Two small servo motors in a robot's forearm each drive a toothed belt, and each needs a carrier that can be moved along the belt by at least 2 mm either way and then locked. The motor, 40 mm square and 0.65 kg, has a Ø30 spigot 2.5 mm high and four M4 threads on a Ø46 circle at 45°; it hangs through a window 48 mm high in the floor of a pocket 82 mm high. From the motor's middle position, with x along the belt, the floor has M4 threads at (−22, −32), (22, −32) and (0, 32); the belt pulls with about 85 N, 20 mm above the floor, under a closed cover, and the yearly need is 600.

A flat plate does the whole job, so it is laser-cut from 4 mm S235 with no machining, then tumbled and zinc-plated.

At 64 x 77 mm it bridges the 48 mm window and bears on the floor above and below, with 2.5 mm left to the pocket's walls. Three slots, 4.5 mm wide, run along the belt and give 2.5 mm of travel each way. Three screws are enough: the belt's moment is only 85 N x 20 mm = 1.7 N m.

The central hole is 30.3 mm. A laser holds that without boring, and the small play doesn't matter, because the belt is set by sliding the plate anyway. The thickness hides the motor's 2.5 mm spigot, so nothing stands out toward the pulley.

The model, in CadQuery:

```python
"""Motor plate."""

import cadquery as cq

CLEAR = {3: 3.4, 4: 4.5, 5: 5.5, 6: 6.6, 8: 9, 10: 11, 12: 13.5, 14: 15.5, 16: 18}

# AC servo motor 40 frame
WRIST_MOTOR_SPIGOT = 30
WRIST_MOTOR_CIRCLE = 46

MOTOR_PLATE_SCREWS = [(-22, -32), (22, -32), (0, 32)]
MOTOR_PLATE, MOTOR_PLATE_SLIDE = 4, 2.5
MOTOR_PLATE_WIDTH, MOTOR_PLATE_HEIGHT, MOTOR_PLATE_CORNER = 64, 77, 5


def make_motor_plate():
    return (
        cq.Workplane("XY")
        .box(MOTOR_PLATE_WIDTH, MOTOR_PLATE_HEIGHT, MOTOR_PLATE, centered=(True, True, False))
        .edges("|Z")
        .fillet(MOTOR_PLATE_CORNER)
        .faces(">Z")
        .workplane(origin=(0, 0, MOTOR_PLATE))
        .hole(WRIST_MOTOR_SPIGOT + 0.3)
        .polarArray(WRIST_MOTOR_CIRCLE / 2, 45, 360, 4)
        .hole(CLEAR[4])
        .pushPoints(MOTOR_PLATE_SCREWS)
        .slot2D(2 * MOTOR_PLATE_SLIDE + CLEAR[4], CLEAR[4])
        .cutThruAll()
    )


result = make_motor_plate()
```
